A patrol robot's camera head stands on a leaning hollow neck. This part joins the neck's lower end to the robot's upper plate. Datum: the centre of the joint, on top of the upper plate.

- Below: a flat plate with four M6 threads at ±42 mm across and ±46 mm lengthwise, and a 40 mm cable hole in the centre.
- Above: an aluminium box tube, wall 3 mm, whose level-cut end measures 60 mm across and 56 mm lengthwise, centred 6 mm above the datum. It is joined permanently.
- Two 4 mm leads pass through the centre.
- Load: a 100 N push from any side, 378 mm above the datum, plus a 4 kg head standing 119 mm behind it.
- The place is inside the body, damp at times, -20 to 50 °C.
- Required: 120 a year.

The worst load is the push and the head's weight together, about 42 N m lengthwise. A flat plate does this; a machined socket would add nothing, because the tube already ends level. I laser-cut it from 6 mm aluminium 6061, weld the tube on, and coat both together.

Over the 92 mm screw spacing the moment pulls 457 N on one pair of screws. They stand 18 mm outside the tube's wall, so the plate sees 457 × 18/624 = 13 MPa, low even beside a weld.

The outline is 104 × 112 mm with 8 mm corner radii, which leaves 10 mm from each screw's centre to the edges. The 6.6 mm holes take M6 cap screws, whose heads lie 7 mm outside the line of the tube's sides, so a key reaches them past the leaning tube. The 36 mm centre hole stays inside the tube's walls and passes the leads.

CAD program (CadQuery, mm):

```python
"""Neck foot."""

import cadquery as cq

NECK_FOOT_T = 6
NECK_FOOT = (52, 56)
NECK_SCREW = (42, 46)
CLEAR = {2: 2.4, 2.5: 2.9, 3: 3.4, 4: 4.5, 5: 5.5, 6: 6.6}


foot = (
    cq.Workplane("XY")
    .box(2 * NECK_FOOT[0], 2 * NECK_FOOT[1], NECK_FOOT_T, centered=(True, True, False))
    .edges("|Z")
    .fillet(8)
)
foot = foot.cut(cq.Workplane("XY").circle(36 / 2).extrude(NECK_FOOT_T))
foot = foot.cut(
    cq.Workplane("XY")
    .rarray(2 * NECK_SCREW[0], 2 * NECK_SCREW[1], 2, 2)
    .circle(CLEAR[6] / 2)
    .extrude(NECK_FOOT_T)
)

result = foot
```
